In a robot joint, the outer ring of a crossed roller bearing must be kept from leaving its seat. This part does that, clamped between a seat ring and a drum. Height 0 is the bearing's face.

- Bearing outer ring: 61 mm outside, 56.9 mm inside at its face, level with the seat ring's face.
- The seat ring has a centring lip of 72.8 mm bore. The drum presses from above, from 62.8 mm diameter outward.
- Standing still inside: a carrier of 57.9 mm, widening to 61.5 mm at height 1.3.
- Passing through, on a 68.8 mm circle: eight M2 screws at 22.5° and every 45° on, and a 3 mm pin at 78.75°.
- On a 68.2 mm circle: leads of 2.4 and 1.8 mm at 168.75° and 191.25°, laid in from outside.
- The joint's tilting moment peaks at 37 N m.
- 180 a year.

Only 1.3 mm is free below the carrier's wide part, so this becomes a flat ring, laser-cut from 0.8 mm stainless spring steel. It leaves 0.5 mm of running gap above.

The bore is 58.6 mm. That covers 1.2 mm of the bearing's outer ring all round, and clears the carrier by 0.35 mm and the bearing's inner ring by more. The outside, 72.4 mm, drops into the seat ring's lip.

A tilting moment of 37 N m presses on the overhang with at most 37,000 / (π × 30.5²) = 12.7 N per mm. With a lever of about 1.5 mm, the stress is 6 × 19 / 0.8² = 180 MPa, modest for spring steel.

Closed screw holes would leave only 0.6 mm of metal at the rim, so all openings are notches that run out through it: 2.4 mm for the screws, 3.3 mm for the pin, 2.5 mm for the leads. Tumbling takes off the burrs, which would otherwise hold the clamped faces apart.

The model, in CadQuery:

```python
"""Large race plate."""

import cadquery as cq

race = 50
drum_flange, drum_circle, drum_screw, drum_pin = 72.8, 68.8, 2, 3
ROW_PLACES = 8
RACE_SECTION = 5.5
PLATE = 0.8  # the plate on the outer race
DRUM_PIN_ANGLE = 78.75
LEAD_ANGLES = (168.75, 191.25)
LEAD_NOTCH = 2.5
race_out = race + 2 * RACE_SECTION
output_lead_circle = drum_circle - 0.6
CLEARANCE = {1.6: 1.8, 2: 2.2, 2.5: 2.8, 3: 3.3}


def spaced(count, first=0):
    return [first + 360 * k / count for k in range(count)]


BETWEEN_ROWS = spaced(ROW_PLACES, 180 / ROW_PLACES)


def race_plate():
    """A ring with notches for the drum's screws and pin and for the leads."""
    notches = ([(angle, drum_circle, CLEARANCE[drum_screw] + 0.2) for angle in BETWEEN_ROWS] + [(DRUM_PIN_ANGLE, drum_circle, drum_pin + 0.3)]
               + [(angle, output_lead_circle, LEAD_NOTCH) for angle in LEAD_ANGLES])
    plate = cq.Workplane("XY").circle(drum_flange / 2 - 0.2).circle(race_out / 2 - 1.2).extrude(PLATE)
    for angle, circle, width in notches:
        notch = (
            cq.Workplane("XY")
            .transformed(rotate=(0, 0, angle))
            .center(circle / 2 + 2, 0)
            .slot2D(4 + width, width)
            .extrude(PLATE)
        )
        plate = plate.cut(notch)
    return plate


result = race_plate()
```
